When a fish takes line from this reel, the angler should hear it. A toothed wheel on the spool's shaft knocks a sprung pawl aside, tooth by tooth.

- Shaft: a square, 2.22 mm across flats and 1.3 mm long, beyond a 4.8 mm shoulder. The square's end is also the shaft's end stop, so it must stand proud of the wheel.
- Pawl: its nose is a rounded point of about 90°, aimed at the shaft's axis. Switched on, the tip lies 4.0 mm from the axis; switched off, 5.5 mm, and then it must not touch.
- It must click equally when line runs out and when it is wound in.
- The wheel must not work loose on the shaft.
- Damp, a trace of oil, and wear from every click.
- Needed: 50,000 a year.

Clicking both ways calls for symmetrical teeth, so the outline is a 12-pointed star and not a saw-tooth. The points are drawn on 9.6 mm and the valleys on 7.2 mm, all rounded to 0.3 mm. After rounding, the points reach 4.6 mm from the axis. The pawl overlaps them by nearly 0.6 mm when on and clears them by 0.9 mm when off. The valleys open at about 100°, so the pawl's nose seats without jamming.

The wheel is 1.2 mm thick. This leaves the last 0.1 mm of the square proud as the shaft's stop.

Stainless 420 resists damp and can be hardened against the wear. The wheel is stamped, and its 2.2 mm square hole is broached to press onto the 2.22 mm shaft. It is tempered to 45 HRC, tough enough for the press fit to stretch it without cracking.

CAD program (CadQuery, mm):

```python
"""Ratchet."""

import math

import cadquery as cq

SQUARE = 2.2
RATCHET_D, RATCHET_ROOT, RATCHET_TEETH, RATCHET_T = 9.6, 7.2, 12, 1.2


def star(tip_d, root_d, count):
    points = []
    for k in range(2 * count):
        radius, angle = (tip_d, root_d)[k % 2] / 2, math.pi * k / count
        points.append((radius * math.cos(angle), radius * math.sin(angle)))
    return points


ratchet = (
    cq.Workplane("XY")
    .polyline(star(RATCHET_D, RATCHET_ROOT, RATCHET_TEETH))
    .close()
    .extrude(RATCHET_T)
    .edges("|Z")
    .fillet(0.3)
    .faces(">Z")
    .workplane(origin=(0, 0, 0))
    .rect(SQUARE, SQUARE)
    .cutThruAll()
)

result = ratchet
```
